Please design a grey trim panel for the rear deck of a toy sports car. It should suggest a louvred engine cover and finish off the tail's upper edge.

The deck is flat, within a degree of level, and 2 mm thick. Its front locating hole is the datum. A second hole lies 16 mm behind it on the car's centre line; both are 2.5 mm across. The rear window's foot crosses 13 mm ahead of the datum. The deck ends 24.5 mm behind it on the centre line, in an upright tail face that lies 0.7 mm further forward 15 mm out to either side, and the panel may overhang that by up to 10 mm. Keep within 20 mm of the centre line. The only loads are handling and drops from 850 mm. We need 60,000 a year.

This is a show part with light loads, so it is a thin ABS moulding: a 1.6 mm plate, 30 mm wide, that stops 3 mm short of the window's foot.

Two 2.4 mm pegs drop into the deck's holes. Being 16 mm apart, they place the panel and keep it square while it is bonded. They reach 2.8 mm down, through the 2 mm deck.

At the back the plate runs 7 mm past the tail face on the centre line and 2.2 mm at its corners. A lip there hangs 2.5 mm below the deck's surface. The top falls 0.9 mm over the last 5 mm.

Four grooves on each side make the louvres. They are 0.6 mm deep, which leaves 1 mm of plate, and they run out at the edges. A raised spine, 6 mm wide and 0.5 mm high, follows the centre line. Everything opens straight up or down, so the mould needs no slides. Without draft the plate's edges, the lip and the pegs would scuff as they leave it, so each has at least 1° the way it draws; the pegs keep their 2.4 mm at the root and end at 2.3 mm. At the tail the mould parts at the lip's foot, which keeps its line off the face that shows. Beside the panel its halves then shut on each other in line with the lip's inner face, so that face leans 3°.

The model, in CadQuery:

```python
"""Deck panel, drawn in the car's coordinates: X forward, Y left, Z up. The datum, the deck's front locating hole, lies at x = -36, y = 0, z = 75.3."""

import math
import cadquery as cq

CASE_WALL = 1.6  # the plate's thickness
DRAFT = 1
SHUT_OFF = 3  # lean of the lip's inner face, in line with which the mould's halves shut on each other
DECK = (-60, 0, 75), (-20, 0, 75.5), (-20, 55, 75.5)
DECK_PANEL, DECK_PEGS = [(-67.5, 0), (-62, 15), (-26, 15), (-26, 0)], (-52, -36)
DECK_LOUVRES = -50, 4, 5.5  # first, count, pitch
DECK_SPINE, DECK_BEVEL = (3, 0.5), (5, 0.9)  # half width and height; length and drop at the tail
PEG_D = 2.4


def polar(r, degrees):
    return r * math.cos(math.radians(degrees)), r * math.sin(math.radians(degrees))


def bearing(a, b):
    return math.degrees(math.atan2(b[1] - a[1], b[0] - a[0]))


def slope(degrees):
    return math.tan(math.radians(degrees))


def grown(outline, by):
    """A polygon with each side moved outward, corners mitred."""
    sense = math.copysign(1, sum(a[0] * b[1] - b[0] * a[1] for a, b in zip(outline, [*outline[1:], outline[0]])))
    out = []
    for a, b, c in zip([outline[-1], *outline], outline, [*outline[1:], outline[0]]):
        n, m = polar(1, bearing(a, b) - 90 * sense), polar(1, bearing(b, c) - 90 * sense)
        k = by / (1 + n[0] * m[0] + n[1] * m[1])
        out.append((b[0] + k * (n[0] + m[0]), b[1] + k * (n[1] + m[1])))
    return out


def across(half):
    """The whole of an outline whose half starts and ends on the centre line."""
    return [*half, *[(x, -y) for x, y in half[-2:0:-1]]]


def stripe(a, b, width):
    """The outline of a band along a line from a to b."""
    k = width / 2 / math.dist(a, b)
    dx, dy = k * (a[1] - b[1]), k * (b[0] - a[0])
    return [(a[0] + dx, a[1] + dy), (b[0] + dx, b[1] + dy), (b[0] - dx, b[1] - dy), (a[0] - dx, a[1] - dy)]


def facet(corners):
    """The plane through three corners, which run counterclockwise as seen from above."""
    a, b, c = [cq.Vector(*p) for p in corners]
    return cq.Plane(origin=a, xDir=b - a, normal=(b - a).cross(c - a))


def height(plane, x, y):
    n, o = plane.zDir, plane.origin
    return o.z - (n.x * (x - o.x) + n.y * (y - o.y)) / n.z


def column(outline, z, draft):
    """An upright prism that has this outline at height z and is drawn in upward."""
    return (
        cq.Workplane("XY", origin=(0, 0, z - 40))
        .polyline(grown(outline, 40 * slope(draft))).close()
        .workplane(offset=80)
        .polyline(grown(outline, -40 * slope(draft))).close()
        .loft(ruled=True)
    )


def layer(plane, outline, top, bottom, draft=0.0):
    """What lies over an outline in plan, on the left side, between two depths under a facet."""
    if draft:
        x, y = (sum(c) / len(outline) for c in zip(*outline))
        body = column(outline, height(plane, x, y) - top, draft)
    else:
        body = cq.Workplane("XY").polyline(outline).close().extrude(150)
    slab = cq.Workplane(plane).workplane(offset=-bottom).box(200, 100, bottom - top, centered=(True, False, False))
    return body.intersect(slab)


deck = facet(DECK)
first, count, pitch = DECK_LOUVRES
(tip, _), (corner, half_w), (front, _), _ = DECK_PANEL
(spine, rise), (run, drop) = DECK_SPINE, DECK_BEVEL

# plate and lip in one block, drawn in upward
half = layer(deck, across(DECK_PANEL), -CASE_WALL, 2.5, DRAFT)

# the room under the plate, ahead of the lip that overhangs the tail
room = across([(tip + 1.5, 0), (corner + 2.2, half_w + 3), (front + 3, half_w + 3), (front + 3, 0)])
half = half.cut(layer(deck, room, 0, 3, SHUT_OFF))

bevel = facet([
    (x, y, height(deck, x, y) + CASE_WALL - z)
    for x, y, z in ((tip, 0, drop), (tip + run, 0, 0), (corner, half_w, drop))
])
half = half.cut(cq.Workplane(bevel).box(200, 200, 50, centered=(True, True, False)))

ridge = [(tip + run + 1, -1), (tip + run + 1, spine / 2), (corner + run, spine), (front - 1, spine), (front - 1, -1)]
half = half.union(layer(deck, ridge, -CASE_WALL - rise, -1))

for k in range(count):
    x = first + k * pitch
    louvre = stripe((x, half_w + 1), (x - 2, half_w - 5), 1.2)
    half = half.cut(layer(deck, louvre, -3, 0.6 - CASE_WALL))

panel = half.mirror("XZ", union=True)
for x in DECK_PEGS:
    foot = cq.Vector(x, 0, height(deck, x, 0) + 0.1)
    panel = panel.union(
        cq.Workplane(obj=cq.Solid.makeCone(PEG_D / 2, PEG_D / 2 - 2.9 * slope(DRAFT), 2.9, foot, cq.Vector(0, 0, -1)))
    )

result = panel
```
